One knob does two jobs on a centrifuge rotor: it screws the rotor's lid shut, and it is the handle by which one hand releases and lifts the 2 kg rotor. Heights are from the underside of the drive head.

- Hub: M16 x 2 post, top at height 73.5, where the knob must stop. Drive pins reach height 59 beside it, at 11.5 mm radius.
- Lid: bore radius 14.1, top face at height 74, underside of its boss at 65.6. The knob turns in it, pushes it down and draws it up by a 28 x 1.5 mm circlip.
- Release rod: 5 mm stem through the knob, with a 9 mm shoulder that stops under it at height 73.5.
- Button on that stem: 18 mm across, underside at height 95, stroke 8 mm, with a stop. Its return spring is 12 mm across and 18 mm long when fitted.

Closing takes 1.2 N m. 16,000 rpm, autoclave at 121 °C, greased thread. We need 3,000 a year.

The hand decides the outside. A crown and a flange, both 44 mm across, stand either side of a 28 mm waist. The 18 mm gap between their edges lets fingers hook under the crown and lift while the thumb presses the button. For the 1.2 N m of closing, thumb and finger on the crown must each push along its edge with 1,200 / 44 = 27 N. On a smooth edge only friction carries the push: at a coefficient of 0.4 they must squeeze with 27 / 0.4 = 68 N, which is near the most that many hands can pinch, and a wet glove slips sooner. So the crown's edge has a straight knurl of 1 mm pitch from height 95 to 100.5, with 138 grooves 0.4 mm deep. Skin or glove pressed into them bears on flanks at 45° to the push, which carry the 27 N even without friction, once they take 27 / tan 45° = 27 N of the squeeze. Each pitch has 0.4 mm of such flank to 0.2 mm of land, which takes its share too, so the whole squeeze is about 27 × 0.6 / 0.4 = 40 N.

The lower neck, 28 mm in diameter, turns in the lid. The flange above pushes the lid down, and a groove near the bottom takes the circlip that draws it up. The neck ends at height 60, 1 mm above the drive pins.

Inside, a 3.5 mm floor stops on the hub and so sets the height of the release rod. A 3 mm relief below it lets the thread run out. Above, a 14 mm bore holds the spring, and an 18.3 mm bore guides the button and ends in a shoulder that stops it after 8 mm.

All of it but the knurl is round, so it is turned, from 6061-T6 to keep the rotor light, and anodised. The knurl is put on in the lathe before anodising. It is cut, not rolled, so that the crown stays 44 mm across, and 0.2 mm lands between its grooves spare the glove.

The part in FreeCAD (millimetres):

```python
"""Rotor knob. It turns freely in the rotor's lid, and stops on the hub, which sets the height of the release rod."""

import FreeCAD as App
import Part
from FreeCAD import Vector

HUB_TOP = 73.5
THREAD_D = 16
KNOB_LOW, KNOB_NECK_R, KNOB_FLANGE, KNOB_FLOOR, SPRING_SEAT, KNOB_TOP = 60, 14, 74, HUB_TOP, 77, 102
CLIP_Z, CLIP_T, CLIP_R = 64, 1.5, 13.3  # DIN 471, 28 mm: it stays on to 21,000 rpm
BUTTON_D = 18
BUTTON_Z = 95
STROKE = 8
STEM_D = 5


def turned(profile):
    points = [Vector(r, 0, z) for r, z in profile]
    face = Part.Face(Part.makePolygon(points + points[:1]))
    return face.revolve(Vector(0, 0, 0), Vector(0, 0, 1), 360)


KNOB_NECK = [(KNOB_NECK_R - 0.5, KNOB_LOW), (KNOB_NECK_R, KNOB_LOW + 0.5), (KNOB_NECK_R, KNOB_FLANGE), (21.5, KNOB_FLANGE), (22, KNOB_FLANGE + 0.5), (22, KNOB_FLANGE + 3)]
KNOB_WAIST = [(22, KNOB_FLANGE + 3), (14, KNOB_FLANGE + 5), (14, KNOB_TOP - 11), (22, KNOB_TOP - 7)]
KNOB_CROWN = [(20.5, KNOB_TOP), (22, KNOB_TOP - 1.5), (22, KNOB_TOP - 7)]
KNOB_BORE = [(BUTTON_D / 2 + 0.15, KNOB_TOP), (BUTTON_D / 2 + 0.15, BUTTON_Z - STROKE), (7, BUTTON_Z - STROKE), (7, SPRING_SEAT), (STEM_D / 2 + 0.1, SPRING_SEAT)]
KNOB_RELIEF = (THREAD_D / 2 + 0.3, KNOB_FLOOR - 3)
CLIP_GROOVE = (CLIP_Z - 0.1, CLIP_Z + CLIP_T)
KNURL_COUNT, KNURL_DEPTH = 138, 0.4  # straight, of 1 mm pitch, cut before anodising


def knurl_groove(angle):
    """A 90 degree groove across the crown's edge, which runs out at both ends."""
    root, w = KNOB_CROWN[1][0] - KNURL_DEPTH, KNURL_DEPTH + 0.05
    turn = App.Rotation(Vector(0, 0, 1), angle)
    points = [turn.multVec(Vector(x, y, KNOB_TOP - 8)) for x, y in ((root, 0), (root + w, -w), (root + w, w))]
    return Part.Face(Part.makePolygon(points + points[:1])).extrude(Vector(0, 0, 8))

knob = turned([*KNOB_NECK, *KNOB_WAIST[1:], *KNOB_CROWN[-2::-1], *KNOB_BORE, (KNOB_BORE[-1][0], KNOB_FLOOR), (KNOB_RELIEF[0], KNOB_FLOOR), KNOB_RELIEF,
               (THREAD_D / 2, KNOB_RELIEF[1]), (THREAD_D / 2, KNOB_LOW)])
groove = turned([(r, CLIP_GROOVE[k]) for r, k in ((CLIP_R, 0), (20, 0), (20, 1), (CLIP_R, 1))])

knurl = [knurl_groove(360 / KNURL_COUNT * (k + 0.5)) for k in range(KNURL_COUNT)]

result = knob.cut([groove, *knurl])
Part.show(result)
```
